This part carries a drive unit over a router's gantry beam, behind the carriage plate. Datum: the plate's back face and its middle; the plate is 200 wide. One per machine, 60 a year.

The pinion's axis is vertical, 144 behind the datum. The drive is built for a carrier 19.5 thick. Its body, 100 across and 92 front to back, drops through and needs room to shift 1.5 for the mesh. Its four M8 bolts are at ±70 across and ±28 front to back from the axis; its jack takes two M5, 26 apart, 60 behind the axis.

Also fit: an air manifold on top (two M5, 114 apart, 46 back), a cable bracket below (two M5, 50 apart, 210 back), and a sheet cover closing 225.5 back and at ±100. The cover's M5 screws lie at ±70 on the back and 182 back on each side. The carriage plate has holes for four M6 at ±30 and ±91, and for two 6 mm pins at ±14. All of these are level with the middle of the part's thickness.

The rack's peak force is 2,700 N across, on a line 120 behind the datum and 28 below the part's underside; its teeth have a pressure angle of 20 degrees. The part rides on the carriage, so keep it light.

The shelf moves with the carriage, so it is 6061-T6, milled from 25 plate and faced to the 19.5 that the drive expects. Its outline, 225.5 x 200, fills the cover, whose screws go straight into its edges.

A 112 x 104 window lets the drive's body through with 6 mm all round, more than the mesh adjustment needs. That leaves 44 mm of plate on each side and 29.5 behind, so the frame round the window stays closed. The 92 mm in front of it stay solid, where the bending is greatest and the manifold sits.

At peak, 2,700 N acts 120 mm from the carriage plate: 324 N m. Four M6 screws enter the front edge; the outer two are 182 apart, so if they worked alone, this moment would put 324 / 0.182 = 1.8 kN on one of them. The teeth also push the pinion back, with 2,700 x tan 20° = 980 N, 38 mm below the screws. That heels the shelf on its top front edge, 9.75 above them, and adds 980 x 47.5 / 9.75 / 2 = 2.4 kN to each. The 4.2 kN in all is under half of the 9 kN or so to which an M6 of class 8.8 is tightened, so the screws hold. Two pins in the same edge place the shelf, so the pinion comes back square to its rack after service.

The model, in build123d:

```python
"""Shelf. Carries the cross drive over the beam.

x runs back from a line 46 in front of the datum, so the front edge is at x = 46; y runs across from the middle, and z up from the underside.
"""

from build123d import *

X, Y, Z = Vector(1, 0, 0), Vector(0, 1, 0), Vector(0, 0, 1)
SIDES = (-1, 1)


def row(count, pitch, middle=0):
    return [middle + (k - (count - 1) / 2) * pitch for k in range(count)]


def grid(across, along):
    return [(a, b) for a in across for b in along]


PITCH = {4: 0.7, 5: 0.8, 6: 1, 8: 1.25, 10: 1.5, 12: 1.75, 20: 2.5}
LEAD_IN = 0.5
PIN_D = 6
PIN_SEAT = 12
REAM_STOCK = 0.15
SKIN = 1.5
GUIDE = {
    25: dict(w=23, h=22, screw=6, hole=7, sink=(11, 9), top=40, gap=5.5, block=(84, 48), body=58, holes=(35, 35), deep=8),
    20: dict(w=20, h=17.5, screw=5, hole=6, sink=(9.5, 8.5), top=30, gap=4.6, block=(77.5, 44), body=50.5, holes=(36, 32), deep=6),
}
PAD_T = 12
GRIND_STOCK = 0.5
HOST_T, DRIVE_WINDOW = 20 - GRIND_STOCK, (112, 104)  # the carrier's thickness that the drive is built for, and the window for its body
DRIVE_BOLTS = grid(row(2, 140), row(2, 56))
LUG_Y = -60
LUG_HOLES = row(2, 26)
GANTRY_X = 1270
BEAM = (200, 250, 8)
BEAM_PINION_X = -8
CARRIAGE_W = 200
CARRIAGE_BACK = 46
SCREW_X = GANTRY_X - BEAM[0] / 2 - PAD_T - GUIDE[25]["top"] - CARRIAGE_BACK
HEAD_PINION_X = GANTRY_X + BEAM_PINION_X - SCREW_X
SHELF_BOLTS = (-91, -30, 30, 91)
SHELF_PINS = row(2, 28)
COVER_BACK = 273
SHELF_COVER_X = 228
SHELF_COVER_Y = row(2, 140)
SHELF_END = COVER_BACK - SKIN
AIR_X = 92
AIR_BLOCK_HOLES = row(2, 114)
BEAM_BRACKET_HOLES = grid([256], row(2, 50))


def at(x, y, z, up=Z, ahead=None):
    """A place whose z points along up, and whose x points along ahead."""
    return Location(Plane((x, y, z), x_dir=ahead or (Y if abs(up.X) > 0.5 else X), z_dir=up))


def drill(points, d, depth=None, up=Z):
    """Holes from points on a face that looks along up; through, if no depth is given."""
    with Locations(*(at(*Vector(p), up) for p in points)):
        Hole(d / 2, depth)


def tap(points, size, depth, up=Z):
    """Blind tapped holes, drilled three pitches deeper."""
    drill(points, size, depth, up)
    drill(points, round(size - PITCH[size] + 0.001, 1), depth + 3 * PITCH[size], up)


def ream(points, depth=None, up=Z):
    """Holes for locating pins, with a lead-in; a blind one is drilled a little deeper."""
    with Locations(*(at(*Vector(p), up) for p in points)):
        CounterSinkHole(PIN_D / 2, PIN_D / 2 + LEAD_IN, depth, 90)
    if depth:
        drill(points, PIN_D - REAM_STOCK, depth + 1, up)


def drive_seat(place):
    """Cuts what a rack drive needs into the plate that carries it; place is the drive's own."""
    with BuildSketch(Plane(place)) as cuts:
        RectangleRounded(*DRIVE_WINDOW, 6)
        with Locations(*DRIVE_BOLTS):
            Circle(8 / 2)
        with Locations(*grid(LUG_HOLES, [LUG_Y])):
            Circle(5 / 2)
    extrude(cuts.sketch, HOST_T, dir=Plane(place).z_dir, mode=Mode.SUBTRACT)


with BuildPart() as part:
    with BuildSketch():
        with Locations((CARRIAGE_BACK, 0)):
            Rectangle(SHELF_END - CARRIAGE_BACK, CARRIAGE_W, align=(Align.MIN, Align.CENTER))
    extrude(amount=HOST_T)
    drive_seat(at(HEAD_PINION_X, 0, 0, Z, Y))
    drill([*BEAM_BRACKET_HOLES, *grid([AIR_X], AIR_BLOCK_HOLES)], 5)
    tap([(CARRIAGE_BACK, y, HOST_T / 2) for y in SHELF_BOLTS], 6, 20, -X)
    ream([(CARRIAGE_BACK, y, HOST_T / 2) for y in SHELF_PINS], PIN_SEAT, -X)
    tap([(SHELF_END, y, HOST_T / 2) for y in SHELF_COVER_Y], 5, 12, X)
    for side in SIDES:
        tap([(SHELF_COVER_X, side * CARRIAGE_W / 2, HOST_T / 2)], 5, 12, Y * side)

result = part.part
```
